- Takes oil along the outside of a boom cylinder, from a holding valve at the rod end to the port at the base.
- The two port axes are 525 mm apart and parallel. Both sockets lie on one straight line, 31 mm off the barrel.
- The valve's socket bottoms 74 mm from its port axis, the union's 12 mm from its own. They face each other, are 16 mm deep, and grip a 16 mm pipe with cutting rings.
- Oil locked in here holds up the boom: 21 MPa in work, 27.3 MPa at peak.
- Flow 29 L/min; keep it below 5 m/s.
- Outdoors, wet and knocked by rubble.
- Yearly need: 24.

Because this line holds the boom up, it is a rigid steel pipe rather than a hose. The sockets face each other on one line, so it needs no bend: a length of 16 × 2 mm S235 precision tube, sawn, deburred and zinc plated.

The length follows from the sockets: 525 − 74 − 12 = 439 mm, bottomed at both ends. The ends must be square for the cutting rings.

The 12 mm bore carries 29 L/min at 4.3 m/s. At peak pressure the stress at the bore is 27.3 × (8² + 6²) / (8² − 6²) = 98 MPa, under half the yield of S235. A plain tube also gives the shop nothing to set up but a saw stop.

CAD program (FreeCAD, mm):

```python
"""Lift pipe."""

import math

import FreeCAD as App
import Part
from FreeCAD import Vector

MEDIUM = {"piston": 45, "nose": 20, "land": 20, "thread": 30, "valve": "large"}
VALVES = {"large": (110, 64, 26, 22, 16), "small": (70, 36, 22, 18, 12)}  # length, width, height, banjo thread, pipe; ISO 8434-1 series S
CAP_SPIGOT = 8
BOOM_1_SPAN = (28, 100)
FOOT = (-340, 1180)
LIFT_BASE = (60, 1175)
LIFT_EYE = (1220, 20)


def polar(point, radius, angle):
    return (point[0] + radius * math.cos(math.radians(angle)), point[1] + radius * math.sin(math.radians(angle)))


def shifted(origin, angle, point):
    """A point of a link that lies at origin, turned by angle."""
    return polar(polar(origin, point[0], angle), point[1], angle + 90)


def lift_eye(angle):
    return shifted(FOOT, angle, LIFT_EYE)


def lengths(base, end, span):
    return sorted(round(math.dist(base, end(angle)), 1) for angle in span)


s = MEDIUM
shortest, longest = lengths(LIFT_BASE, lift_eye, BOOM_1_SPAN)
stroke = round(longest - shortest, 1)
tube = CAP_SPIGOT + 2 * s["nose"] + s["piston"] + stroke + s["land"] + s["thread"]
ports = (CAP_SPIGOT + s["nose"] - 6, tube - s["thread"] - s["land"] - s["nose"] / 2)
pipe = round(ports[1] - ports[0] - VALVES[s["valve"]][0] + 24, 1)

outer = VALVES[s["valve"]][4]
part = Part.makeCylinder(outer / 2, pipe)
part = part.cut(Part.makeCylinder((outer - 4) / 2, pipe))

result = part
Part.show(result)
```
